A toy's forearm is split lengthwise, and you have the inner half. It closes the elbow and traps the hand. Datum: the elbow axis and the split plane, x toward the hand.

The outer half has the outline to match: 11.2 mm high round the elbow, 9.4 mm at its end, x 27.3, and 5.7 mm thick. From it come a 5 mm pivot, reaching 4.5 mm past the split, and at x 11.5 a boss 4.2 mm across and 1 mm high, with a pilot for a 2.3 × 6 mm screw from your side. The elbow's stop lug comes from it too: centred on the x axis, 4.5 to 6.1 mm from the elbow axis, 4.6 mm wide and reaching 2.7 mm past the split.

Between the halves turns the upper arm's eye, 11.2 mm across and 5.6 mm thick, with a neck 9.4 mm wide. A rubber ring round the pivot, seated in the outer half, presses the eye toward your half, so that the elbow stays where it is put. The hand's flat stem is 4.6 mm thick: a head 7.2 mm wide from x 22.8 to 24.8, then a neck 5.2 mm wide.

A child's 70 N pull on the hand brings about 35 N through this half. 200,000 a year.

The two halves must look like one blue forearm, so this one is ABS, moulded in colour, with the same outline and a small bevel on the outer edge.

Its cheek lies 2.83 mm from the split, which leaves 0.03 mm beside the eye. This is the face the eye runs against. A 5 mm blind bore carries the end of the pivot, so the pivot is held on both sides of the eye and nothing shows outside.

The hand's stem lies in a T-shaped recess with 0.08 mm of play. The shoulders in front of the head take the pull: 35 N on 2 × 0.92 × 2.3 mm is about 8 MPa.

A shallow bore fits over the boss at x 11.5 and lines the halves up. Under the screw's head 1.3 mm of plastic is clamped, so most of the 6 mm screw is left for its thread. A pocket from x 15.4 to 21.2 keeps the section from getting thick.

The model, in FreeCAD:

```python
"""Forearm cover."""

import math
import FreeCAD as App
import Part
from FreeCAD import Vector

WALL = 1.6
DRAFT = 1.0
CLEAR = 2.5
WELL = 4.8
SHORT_GRIP = 1.3  # what a short screw clamps, so that two diameters of it engage
EYE_R = 5.6
EYE_T = 5.6
EYE_NECK_W = 9.4
FOREARM_L = 27.3
FOREARM_T = 5.7
FOREARM_SCREW = 11.5
ELBOW_D = 5
ELBOW_END = 4.5
CLAW_STEM_T, CLAW_STEM = 4.6, [(22.8, -3.6), (24.8, -3.6), (24.8, -2.6), (28.6, -2.6), (28.6, 2.6), (24.8, 2.6), (24.8, 3.6), (22.8, 3.6)]


def tan(degrees):
    return math.tan(math.radians(degrees))


def rect(u0, u1, v0, v1, r=0):
    return [(u0, v0, r), (u1, v0, r), (u1, v1, r), (u0, v1, r)]


def centred(at, width, height, r=0):
    return rect(at[0] - width / 2, at[0] + width / 2, at[1] - height / 2, at[1] + height / 2, r)


def outline(points, z, inset=0.0):
    """The closed wire at height z through points (u, v) or (u, v, corner radius), set in by inset."""
    spots = [Vector(p[0], p[1], z) for p in points]
    hand = math.copysign(1, sum(a.cross(b).z for a, b in zip(spots, spots[1:] + spots[:1])))
    corners = []
    for k, p in enumerate(spots):
        a = (p - spots[k - 1]).normalize()
        b = (spots[(k + 1) % len(spots)] - p).normalize()
        p = p + Vector(-a.y - b.y, a.x + b.x, 0) * (hand * inset / (1 + a.dot(b)))
        if len(points[k]) > 2 and points[k][2]:
            r = max(points[k][2] - inset * math.copysign(1, hand * a.cross(b).z), 0.2)
            half = math.acos(a.dot(b)) / 2
            middle = p + (b - a).normalize() * (r * (1 / math.cos(half) - 1))
            corners.append((p - a * (r * math.tan(half)), middle, p + b * (r * math.tan(half))))
        else:
            corners.append((p,))
    edges = []
    for corner, following in zip(corners, corners[1:] + corners[:1]):
        if len(corner) == 3:
            edges.append(Part.Arc(*corner).toShape())
        edges.append(Part.LineSegment(corner[-1], following[0]).toShape())
    return Part.Wire(edges)


def prism(points, w0, w1, draft=DRAFT, inset=0.0):
    """An outline, true to size at w0, drawn to w1 and narrowing by draft (widening if negative)."""
    start = outline(points, w0, inset)
    if not draft:
        return Part.Face(start).extrude(Vector(0, 0, w1 - w0))
    return Part.makeLoft([start, outline(points, w1, inset + abs(w1 - w0) * tan(draft))], True, True)


def bore(d, w0, w1, x=0):
    """A round hole, d across, from w0 down to w1."""
    return Part.makeCylinder(d / 2, w0 - w1, Vector(x, 0, w1))


def lead_in(d, w, size=0.3):
    """A chamfer at the mouth of a hole that runs down from w."""
    return Part.makeCone(d / 2 + size, d / 2 - 0.1, size + 0.1, Vector(0, 0, w), Vector(0, 0, -1))


FOREARM = [(-EYE_R, -EYE_R, 5.5), (8, -EYE_R, 10), (FOREARM_L, -4.7, 1), (FOREARM_L, 4.7, 1), (8, EYE_R, 10), (-EYE_R, EYE_R, 5.5)]
CLAW_RELIEF = centred((CLAW_STEM[0][0], 0), 1.1, 3.2)  # for the claw's gate mark
CHEEKS = (EYE_T / 2 + 0.2, EYE_T / 2 + 0.03)  # the ring in the outer cheek presses the eye on the inner one
FORK_BACK = EYE_NECK_W / 2 + 0.3


def claw_seat(play=0.08):
    depth = CLAW_STEM_T / 2 + play
    stem = prism(CLAW_STEM, 0, -depth, draft=0, inset=-play)
    return stem.fuse(prism(CLAW_RELIEF, 0, -depth, draft=0)).removeSplitter()


def forearm_half(cheek):
    body = prism(FOREARM, 0, -(FOREARM_T - 0.8), draft=2)
    rim = prism(FOREARM, -(FOREARM_T - 0.8), -FOREARM_T, draft=45, inset=(FOREARM_T - 0.8) * tan(2))
    half = body.fuse(rim).removeSplitter()
    half = half.cut(bore(2 * EYE_R + 0.6, 0, -cheek))
    half = half.cut(prism(rect(-8, FORK_BACK, -8, 8), 0, -cheek, draft=0))
    half = half.cut(prism(rect(15.4, 21.2, -3.3, 3.3, 0.8), 0, -(FOREARM_T - WALL)))
    return half.cut(claw_seat())


def make_forearm_cover():
    half = forearm_half(CHEEKS[1])
    half = half.cut(bore(ELBOW_D, 0, -ELBOW_END - 0.15))
    half = half.cut(lead_in(ELBOW_D, -CHEEKS[1]))
    half = half.cut(prism(rect(4, 7, -2.6, 2.6), 0, -CHEEKS[1], draft=0))  # room for the outer half's stop lug
    half = half.cut(bore(4.35, 0, -1, FOREARM_SCREW))
    half = half.cut(bore(CLEAR, 0, -3, FOREARM_SCREW))
    half = half.cut(bore(WELL, -1 - SHORT_GRIP, -FOREARM_T, FOREARM_SCREW))
    return half.removeSplitter()


result = make_forearm_cover()
Part.show(result)
```
